Behind the left cheek of a robot's shoulder lies a reducer that runs in grease. The cheek is open there, so that the reducer's screws can be reached. Design the lid for that opening.

- The cheek has a round recess, 90 mm in diameter and 5.5 mm deep, with a lead-in at its mouth.
- In the recess floor is a 63 mm opening, on the same centre.
- Round the opening stand the reducer's twelve M4 screws, on a 77 mm circle. Their heads lie in 7.5 mm counterbores and end 0.2 mm below the floor.
- Four M4 tapped holes in the floor stand at the corners of a 50 mm square about that centre. They go right through to the reducer, so grease can creep along them.
- The lid's face should lie flush with the cheek, as it is in plain sight.
- Grease must be added without taking the lid off.
- The arm is washed down and must meet IP67.
- Yearly need: 400.

A round recess suggests sealing on its wall. The disc is turned from 6061-T6, 89.9 mm across and 5.5 mm thick, which makes it flush. A groove in its rim, 2 mm wide, takes a 1.5 mm O-ring. From groove floor to recess wall there is 1.2 mm, so the cord is squeezed by 0.3 mm, or 20 %. The seal does not depend on how evenly four screws are tightened.

Grease can creep along the screws, so each has a flat 8 mm counterbore with room for a sealing washer under the head. It leaves 2.5 mm of metal, and the heads stand 2 mm proud.

The M6 grease hole is 28 mm from the centre. Its edge reaches 31 mm, just inside the 31.5 mm radius of the opening, so grease goes straight in. An M6 x 6 button screw, set in medium thread locker, closes the hole and seals it.

Only the disc's outer face is painted, like the arm. The rim has just 0.05 mm of room all round, which a coat of paint would fill, so rim, groove, back and washer seats are masked.

The part in CadQuery (millimetres):

```python
"""Shoulder disc."""

import math
import cadquery as cq

CORD_GROOVE = 2
CORD_DEPTH = 1.2
CLEAR = {3: 3.4, 4: 4.5, 5: 5.5, 6: 6.6, 8: 9, 10: 11, 12: 13.5}  # ISO 273 medium
DISC_D, DISC_T, DISC_SCREW, GREASE_R, GREASE_ANGLE = 90, 5.5, 25, 28, 90


def polar(r, angle):
    return r * math.cos(math.radians(angle)), r * math.sin(math.radians(angle))


def square_of(half):
    return [(x, y) for x in (-half, half) for y in (-half, half)]


DISC_GROOVE, DISC_SCREW_SEAT, GREASE_AT = 1.2, 2.5, polar(GREASE_R, GREASE_ANGLE)

blank = cq.Workplane("XY").circle((DISC_D - 0.1) / 2).extrude(DISC_T).faces("<Z or >Z").edges().chamfer(0.5)

# a square groove in its outside
groove = (
    cq.Workplane("XY", origin=(0, 0, DISC_GROOVE))
    .circle(DISC_D / 2 + 1)
    .circle(DISC_D / 2 - CORD_DEPTH)
    .extrude(CORD_GROOVE)
)

result = (
    blank.cut(groove)
    # screws
    .faces(">Z").workplane(origin=(0, 0, DISC_T))
    .pushPoints(square_of(DISC_SCREW))
    .cboreHole(CLEAR[4], 8, DISC_T - DISC_SCREW_SEAT)
    # grease hole
    .faces(">Z").workplane(origin=(0, 0, DISC_T))
    .pushPoints([GREASE_AT])
    .hole(6)
)
```
